Each end of a motor's stator core needs a cover that keeps the winding off the steel. The winding is fed from rectified 220 V mains, 311 V at its peak.

- The core's end face has a 37 mm bore and six teeth 9 mm wide. Its slots lie 19.5 to 28.5 mm from the axis, with 3 mm mouths.
- Film liners in the slots stand 2.5 mm out of the core at each end, and must be supported there.
- Wire of 0.95 mm is wound under tension round each tooth and over this part. The coil ends lie between 21 and 29.5 mm from the axis, and must not spread outward.
- Screw bosses beside the core come within 31.2 mm of the axis.
- At the fan's end a moulded baffle reaches round this part, from 4 mm off the core's face outward. At 5.5 mm off that face its inside is 31.05 mm from the axis.
- Varnish bonds everything after winding.
- Two a motor, 6,000 a year; one design must serve both ends.

Wire pulled tight over a stamped steel edge would cut its enamel. This cover puts 2.5 mm of plastic between them. It repeats the core's teeth, slots and bore, so the film liners run through it and end flush with its face, and no steel is left bare at the corners.

A rim 0.9 mm thick stands 3 mm above that face. Its inside is 29.9 mm from the axis, 0.4 mm beyond the coil ends, so it keeps the first layers from spreading. The outside diameter of 61.6 mm clears the screw bosses by 0.4 mm. The baffle at the fan's end sets it: the rim's tip, 30.75 mm from the axis after draft, clears the baffle by 0.3 mm. An outside of 62 mm would clear it by only 0.1 mm, and the spread of two mouldings can use that up.

The back is flat and the six slots are symmetrical, so the same piece turned over fits the other end.

I mould it in glass-filled PA6, which is stiff enough for the wire's pull. The V0 grade puts itself out, which matters for a part that carries live windings. At 6,000 a year, one injection mould for both ends is worth having.

CAD program (build123d, mm):

```python
"""Stator cheek."""

import math
from build123d import *

def both_sides(half):
    return half + [(u, -v, *r) for u, v, *r in reversed(half) if v]


CENTRE = [(0, 0)]
STATOR_BORE = 37
SLOT_IN = 19.5
SLOT_OUT = 28.5
SLOT_MOUTH = 3
SLOTS = 6
TOOTH = 9
CHEEK_T = 2.5
CHEEK_D = 61.6  # the rim's tip clears the fan's baffle by 0.3
BASE = (Align.CENTER, Align.CENTER, Align.MIN)


def outline(points):
    """A face from corners, rounded where they have a radius."""
    face = Face(Wire.make_polygon([p[:2] for p in points]))
    for u, v, radius in (p for p in points if len(p) == 3):
        face = face.fillet_2d(radius, [face.vertices().sort_by_distance((u, v, 0))[0]])
    return face if face.normal_at().Z > 0 else -face


def pins(plane, places, d, length, mode=Mode.ADD):
    with Locations(*[plane.location * Pos(u, v, length / 2) for u, v in places]):
        Cylinder(d / 2, abs(length), mode=mode)


def holes(plane, places, d, depth):
    """Holes into the plane; a negative depth goes the other way."""
    pins(plane, places, d, -depth, Mode.SUBTRACT)


def bosses(plane, places, d, length, draft, mode=Mode.ADD):
    """Round bosses, d across at the plane, which narrow along it by the draft."""
    with Locations(*[plane.location * Pos(u, v) for u, v in places]):
        Cone(d / 2, d / 2 - length * math.tan(math.radians(draft)), length, align=BASE, mode=mode)


def level(z, way=1):
    return Plane((0, 0, z), (1, 0, 0), (0, 0, way))


def slot_corners(inset):
    """Half of a stator slot, between two parallel-sided teeth."""
    lean = math.pi / SLOTS
    return [(u, u * math.tan(lean) - (TOOTH / 2 + inset) / math.cos(lean), radius - inset) for u, radius in ((SLOT_IN + inset, 1), (SLOT_OUT - inset, 2))]


def stator_slots(inset):
    with BuildSketch() as slots, PolarLocations(0, SLOTS):
        add(outline(both_sides(slot_corners(inset))))
    return slots.sketch


def lamination(outside, bore):
    with BuildSketch() as sheet:
        Circle(outside / 2)
        Circle(bore / 2, mode=Mode.SUBTRACT)
        add(stator_slots(0), mode=Mode.SUBTRACT)
        with PolarLocations(SLOT_IN - 1, SLOTS):
            Rectangle(4, SLOT_MOUTH, mode=Mode.SUBTRACT)
    return sheet.face()


with BuildPart() as cheek:
    bosses(level(0), CENTRE, CHEEK_D, CHEEK_T + 3, 0.5)
    holes(level(0), CENTRE, CHEEK_D - 1.8, -CHEEK_T - 3)
    extrude(lamination(CHEEK_D - 1, STATOR_BORE), CHEEK_T)

result = cheek.part
```
